Where the cable harness leaves the turning part of a ceiling-hung robot, it needs a firm hold before its free loop to the arm. The harness is 48 mm thick and wears a foam bush of 56 mm diameter, 50 mm long between its collars.

Take the turret's mounting pad as the reference plane, and the start of the bush as zero along the harness. The harness runs parallel to the pad, its centre 26.5 mm behind the pad's plane. The pad has two M8 threads, 153 and 125 mm back from zero, and 35 and 20 mm to the right of the harness line as one faces the pad with the bush uppermost. A separate cap closes over the bush from behind. Its legs are 64 mm apart inside, and its two M4 screws sit halfway along the bush, 38 mm behind the pad's plane.

Reckon with a 100 N pull in any direction, oil mist, and 300 pieces a year.

A flat bracket on the pad can reach past the turret's edge and hold the harness behind its own plane, so I cut it from 4 mm S235 sheet by laser and bend up two tabs. That needs no tooling at 300 a year. Powder coating keeps rust off.

The tabs are 50 mm long and stand 56 mm apart inside, which fits the bush, and 64 mm outside, which fits the cap's legs. Each has an M4 thread for the cap, and 4 mm of sheet gives it more than five turns.

The harness pulls 150 mm from the nearer M8 screw. At 100 N that is 15 N m, or about 100 MPa through the section at that hole, within S235. The plate is therefore wide between the screws and the tabs, and it narrows only at the clamp. The narrowing starts 5 mm before the tabs, so the bends end free of the wider plate.

The part in CadQuery (millimetres):

```python
"""Turret clamp.

x runs along the harness from the start of the bush. The pad's plane is z = 4, the plate's face on the tabs' side; the tabs stand toward +z, behind the pad's plane.
"""

import cadquery as cq

CLEARANCE = {4: 4.5, 5: 5.5, 6: 6.6, 8: 9, 10: 11, 12: 13.5, 16: 17.5, 20: 24}

BRACKET = 4
CLAMP_LONG, CLAMP_HALF, CLAMP_HIGH, CAP_SCREW_Z = 50, 24, 50, 42
CLAMP_NECK = [(-5, -CLAMP_HALF), (CLAMP_LONG, -CLAMP_HALF), (CLAMP_LONG, CLAMP_HALF), (-5, CLAMP_HALF)]
TURRET_CLAMP_SCREWS = [(-153, 35), (-125, 20)]
# a corner's third figure is its radius
TURRET_CLAMP = [(-172, 24, 6), (-48, -36, 6), (-5, -36, 4), *CLAMP_NECK, (-5, 62, 6), (-103, 71, 6), (-156, 56, 6)]

t = BRACKET

plate = cq.Workplane("XY").polyline([p[:2] for p in TURRET_CLAMP]).close().extrude(t)
for p in TURRET_CLAMP:
    if len(p) > 2:
        x, y, radius = p
        plate = plate.edges(cq.selectors.NearestToPointSelector((x, y, t / 2))).fillet(radius)

# One bent tab, its bend starting at the neck's edge
bend = 2 * t - 0.01
outer = CLAMP_HALF + 2 * t
tab = (
    cq.Workplane("YZ")
    .moveTo(CLAMP_HALF, 0)
    .lineTo(outer - bend, 0)
    .tangentArcPoint((outer, bend), relative=False)
    .lineTo(outer, CLAMP_HIGH)
    .lineTo(outer - t, CLAMP_HIGH)
    .lineTo(outer - t, bend)
    .tangentArcPoint((outer - bend, t), relative=False)
    .lineTo(CLAMP_HALF, t)
    .close()
    .extrude(CLAMP_LONG)
)

screw_holes = (
    cq.Workplane("XY")
    .pushPoints(TURRET_CLAMP_SCREWS)
    .circle(CLEARANCE[8] / 2)
    .extrude(t)
)
cap_screw_holes = (
    cq.Workplane("XZ")
    .center(CLAMP_LONG / 2, CAP_SCREW_Z)
    .circle(4 / 2)
    .extrude(outer + 0.5, both=True)
)

result = (
    plate
    .union(tab)
    .union(tab.mirror("XZ"))
    .cut(screw_holes)
    .cut(cap_screw_holes)
)
```
